Where a robot's tool cable leaves the tool flange, it must be gripped so that a pull doesn't reach the connections behind it. A soft rubber boot round the cable does the gripping; this piece squeezes it.
- Depths count from the floor of the flange's 20 mm recess, which a tool's spigot may fill. Nothing may stand above that floor.
- The flange has an M8 × 0.75 thread down to 4.2 mm. Below it is a 7.25 mm bore for the boot.
- The boot is 7.2 mm across and 4 mm long, and its seat lies at 7.8 mm. It needs about 10% of squeeze.
- The cable is 3.5 mm across and is already in place.
- Expected pull: about 70 N.
- It is tightened by hand from the front, with the cable standing in the way.
- 40 a year.

Only 4.2 mm of thread is available, and the nut has to vanish in it. I make it 4.0 mm long, so it ends 0.2 mm below the recess's floor.

The first 1.2 mm is a nose, 6.95 mm across, that meets the boot. It leaves 3.6 mm for a boot 4 mm long, which is the 10% asked for. The other 2.8 mm carries the thread, nearly four turns, ample for 70 N.

A 4.2 mm bore passes the cable with 0.35 mm all round, and its front edge is eased so that it doesn't cut the sheath. With the cable in the middle no ordinary driver fits, so a slot 2 mm wide and 0.8 mm deep runs across the face for a forked key.

Brass turns and threads cleanly at this size and runs easily in an aluminium thread. The slot is milled afterwards. At 0.8 mm it would go deeper than a plain 0.4 mm easing of the bore and leave sharp edges toward the cable over nearly a third of the way round, and these can cut the sheath. So I ease the bore by 1 mm: the slot's floor then ends 0.2 mm outside the bore, and its sides lean away from the cable with the cone. At the face this still leaves 0.4 mm of brass inside the root of the thread. The edges that the slot leaves in the cone are broken by 0.2 mm after milling.

The part in CadQuery (millimetres):

```python
"""Gland nut. z = 0 is the end of its nose."""

import cadquery as cq

EASE = 0.2  # the easing of the bore goes so much deeper than the slot, which would else leave sharp edges at the cable
GLAND = dict(m=8, core=7.25, thread=2.8, nose=1.2, slot=(2, 0.8), hole=4.2)

bore, nose, top = GLAND["hole"] / 2, GLAND["core"] / 2 - 0.15, GLAND["nose"] + GLAND["thread"]
wide, deep = GLAND["slot"]

nut = (
    cq.Workplane("XZ")
    .polyline([
        (bore, 0),
        (nose, 0),
        (nose, GLAND["nose"] - 0.5),
        (GLAND["m"] / 2, GLAND["nose"]),
        (GLAND["m"] / 2, top),
        (bore + deep + EASE, top),
        (bore, top - deep - EASE),
    ])
    .close()
    .revolve(360, (0, 0), (0, 1))
)

# slot for a forked key; its edges are broken by 0.2 after milling
slot = (
    cq.Workplane("XY", origin=(0, 0, top - deep))
    .box(GLAND["m"], wide, deep, centered=(True, True, False))
)

result = nut.cut(slot)
```
